Design the bottom side member of a welded console frame. It ties the front post to the rear post, and on the right it also carries part of a hoist.

- Both posts are steel box tube, 50 mm deep and 25 mm wide. The clear distance between them is 945 mm.
- A front cross sill, 50 × 50 mm, lies against the inner side as far as 40 mm behind the front post. It lies from 47 to 97 mm above the floor.
- Brackets stand on this part's top at 97 mm. A flush side cover begins at 100 mm.
- Two hoist uprights stand against the inner side, centred 405 and 565 mm behind the front post. If the hoist runs against its stop it pushes with 6000 N. A top bar of like stiffness takes half, which leaves 1500 N from each upright.
- The same part serves left and right; 40 are needed a year.

This is a beam of 945 mm between two posts, with two loads of 1500 N near its middle. A length of S235 box tube, 50 × 25 mm with a 3 mm wall, does it with two square saw cuts. Its ends butt against the posts and are welded.

The tube stands on edge. Taken as simply supported, the front end carries 1460 N, so the moment under the first upright is 1460 N × 405 mm = 591 N m. With its rounded corners the section modulus is about 4780 mm³, which gives 124 MPa, just over half of the yield. Laid flat, the same tube would see about 192 MPa.

On edge it is also as high as the front cross sill, so their tops and undersides line up, and its 25 mm width is flush with the posts. It has no holes or handed features, so one part fits both sides.

The model, in build123d:

```python
"""Side sill. x runs back from the front post, and y down from the top, which lies 97 above the floor."""

import math
from build123d import *

BAR_D, BAR_W, BAR_WALL = 50, 25, 3  # box tube of the frame
FRONT_Y = -15
REAR_Y = 1030
BACK_Y = REAR_Y - BAR_D
LOW = (Align.CENTER, Align.CENTER, Align.MIN)
CUT = Mode.SUBTRACT


def disc(d, z0, z1, at=((0, 0),), mode=Mode.ADD):
    with Locations(*[(x, y, z0) for x, y in at]):
        Cylinder(d / 2, z1 - z0, align=LOW, mode=mode)


def drill(d, z0, z1, at=((0, 0),)):
    disc(d, z0, z1, at, CUT)


def prism(points, z0, z1, plane=Plane.XY, mode=Mode.ADD):
    with BuildSketch(plane.offset(z0)) as outline:
        Polygon(*points, align=None)
    extrude(outline.sketch, amount=z1 - z0, dir=plane.z_dir, mode=mode)


def box_tube(length, width=BAR_W):
    """Along x; 50 deep from y = 0, and centred in z."""
    with BuildSketch(Plane.YZ) as section:
        with Locations((BAR_D / 2, 0)):
            RectangleRounded(BAR_D, width, BAR_WALL + 0.5)
            RectangleRounded(BAR_D - 2 * BAR_WALL, width - 2 * BAR_WALL, 0.5, mode=CUT)
    extrude(section.sketch, amount=length)


length = BACK_Y - FRONT_Y - BAR_D
start = 0
end = 0
width = BAR_W
holes = ()
hole = 18

with BuildPart() as bar:
    box_tube(length, width)
    if start or end:
        cut = [BAR_D * math.tan(math.radians(a)) for a in (start, end)]
        prism([(0, 0), (length, 0), (length - cut[1], BAR_D), (cut[0], BAR_D)], -width, width, mode=Mode.INTERSECT)
    if holes:
        drill(hole, -width, width, [(x, BAR_D / 2) for x in holes])

result = bar.part
```
